- Latches the lid of a pool robot to a spring-loaded sliding button.
- Datum: midpoint between two screw bosses under the lid, at their end faces; the bosses are 28 mm apart and take 2.9 mm screws.
- Button plate: from 16.2 to 18.7 mm below the datum, with a window 15.6 mm wide, from 6.75 to 17.25 mm behind it. The bar at the window's front edge is what to catch.
- Pressing the button moves the bar 4 mm forward; letting go returns it.
- The floor under the plate is 28 mm below the datum.
- The lid's hinge is 207 mm ahead, so the hook comes down almost straight.
- The lid must latch when simply pushed shut.
- Load: 50 N upward, if someone lifts the dry robot by its lid.
- Chlorinated water; thousands of closings. 30,000 a year.

The button does the moving, so the hook can be rigid. It is a blade 14 mm wide and 3 mm thick that hangs through the window from a 2.5 mm plate, screwed to both bosses.

Its barb stands 3 mm forward and lies 2.75 mm under the bar. The button's 4 mm of travel therefore frees it with more than 1 mm to spare. The barb's top sits 0.3 mm below the bar, so it can slip under. Its lower side is a ramp: pushing the lid shut drives the bar forward until it springs back over the barb.

With 50 N on the barb, about 3 mm ahead of the blade's middle, bending and pull make some 9 MPa in the blade. The weak places are the two necks, 3 x 2.5 mm, that join it to the plate: twist and bending there come to an estimated 40 MPa, which acetal should bear but which is to be tested. Acetal also slides on the bar with little wear.

A barb normally needs a slide in the mould. Here the plate has a 14.6 x 4 mm window right above it, so a blade of the mould reaches through and forms the barb's top.

CAD program (CadQuery, mm):

```python
"""Lid hook, drawn where it sits in the robot: x runs across, y to the rear, z up. The brief's datum is at (0, 140, 206)."""

import cadquery as cq

WALL = 2.5
FINE_DRAFT = 0.6
SMALL_CLEAR = 3.3
CATCH_PLATE_Z = 187.3
HOOK_Y = 147
HOOK_SEAT_Z = 206
HOOK_SCREW = (14, 140)
SIDES = (1, -1)

top = HOOK_SEAT_Z - WALL

# Screw plate, with the slot in front of the hook
plate = (
    cq.Workplane("XY", origin=(0, HOOK_Y - 4.3, top))
    .box(2 * HOOK_SCREW[0] + 10, 15, WALL, centered=(True, True, False))
    .edges("|Z")
    .fillet(3)
    .faces(">Z")
    .workplane(origin=(0, HOOK_Y - 1.8, HOOK_SEAT_Z))
    .rect(14.6, 4)
    .cutThruAll()
    .faces(">Z")
    .workplane(origin=(0, 0, HOOK_SEAT_Z))
    .pushPoints([(side * HOOK_SCREW[0], HOOK_SCREW[1]) for side in SIDES])
    .hole(SMALL_CLEAR)
)

# Hook: a side outline (y, z) drawn across, its flanks drafted towards the tip
flanks = (
    cq.Workplane(cq.Plane(origin=(0, HOOK_Y, top), xDir=(1, 0, 0), normal=(0, 0, -1)))
    .rect(14, 20)
    .extrude(top - (CATCH_PLATE_Z - 7), taper=FINE_DRAFT)
)
hook = (
    cq.Workplane("YZ")
    .polyline([
        (HOOK_Y + 0.2, top),
        (HOOK_Y, CATCH_PLATE_Z - 0.3),
        (HOOK_Y - 3, CATCH_PLATE_Z - 0.3),
        (HOOK_Y - 3, CATCH_PLATE_Z - 1.2),
        (HOOK_Y + 1, CATCH_PLATE_Z - 6.5),
        (HOOK_Y + 2.8, CATCH_PLATE_Z - 6.5),
        (HOOK_Y + 3.2, top),
    ])
    .close()
    .extrude(10, both=True)
    .intersect(flanks)
)

result = plate.union(hook)
```
